Three downward-looking infrared sensors stop a cleaning robot at the top of the stairs. Each needs a window that closes its opening in the robot's underside, 15 to 17 mm above the floor, against dust and splashes, and that also holds the sensor.

Take the robot's outer face as zero. The opening there is 8.07 x 26.07 mm with corners of about 2 mm radius, and it widens inward by half a degree a side. At 9 mm depth it ends on a flat ledge, at least 1.6 mm wide at each short end. Above the ledge the room ends 14.9 mm from the opening's centre, and at the short ends a wall stands 2.5 mm to one side of its long centre line. The window goes in from inside the robot. Lamp and receiver sit on a small board on top of a black divider. This stack is 5.8 x 23.8 mm and 7 mm tall, drops in from inside and must not stand above the ledge. The yearly need is 180,000.

The window has to pass infrared and also be a holder, so I make it a small tray: a pane with walls round it, moulded in one piece from tinted polycarbonate that lets infrared through. A flat pane would need a separate carrier for the board.

The pane is 1.2 mm thick. With the 7 mm stack on it the top lies at 8.2, below the ledge at 9. The walls are 1 mm, which leaves about 5.9 x 23.9 mm at the bottom, just enough for the divider to be located by them. Outside, the tray follows the opening's half degree with 0.07 mm of gap a side, so it sits flush and also draws from the mould.

Two ears, 4.8 mm wide and 1.2 mm thick, reach over the ledge at the short ends. They set the depth, so the tray can't fall through, and they give the glue a place away from the optical face. But they cover only about 10 mm of a joint some 65 mm long, and water would creep up the open 0.07 mm gap, so the glue has to run on all round the rim. The walls locate the stack but don't keep it down. A dab of glue at each end of the board does that, in the 0.8 mm left below the rim.

CAD program (CadQuery, mm):

```python
"""Cliff window."""

import math
import cadquery as cq

DRAFT = 0.5
CLIFF_SIZE = (8, 26)
CLIFF_HIGH = 9
CLIFF_PANE = 1.2
CLIFF_EARS = (4.8, 29.4)


def tan(degrees):
    return math.tan(math.radians(degrees))


def pad(size, r, grow=0):
    return (
        cq.Sketch()
        .rect(size[0] + 2 * grow, size[1] + 2 * grow)
        .vertices()
        .fillet(r + grow)
        .reset()
    )


window = (
    cq.Workplane("XY")
    .placeSketch(pad(CLIFF_SIZE, r=2, grow=4 * tan(DRAFT) - 0.07))
    .extrude(CLIFF_HIGH, taper=-DRAFT)
)

pocket = (
    cq.Workplane("XY", origin=(0, 0, CLIFF_HIGH))
    .placeSketch(pad(CLIFF_SIZE, r=2, grow=-1))
    .extrude(CLIFF_PANE - CLIFF_HIGH, taper=DRAFT)
)

# these ears seat on the chassis
ears = (
    cq.Workplane("XY", origin=(0, 0, CLIFF_HIGH))
    .placeSketch(pad(CLIFF_EARS, r=0.5).rect(CLIFF_SIZE[0], CLIFF_SIZE[1] - 2, mode="s"))
    .extrude(1.2)
)

result = window.cut(pocket).union(ears)
```
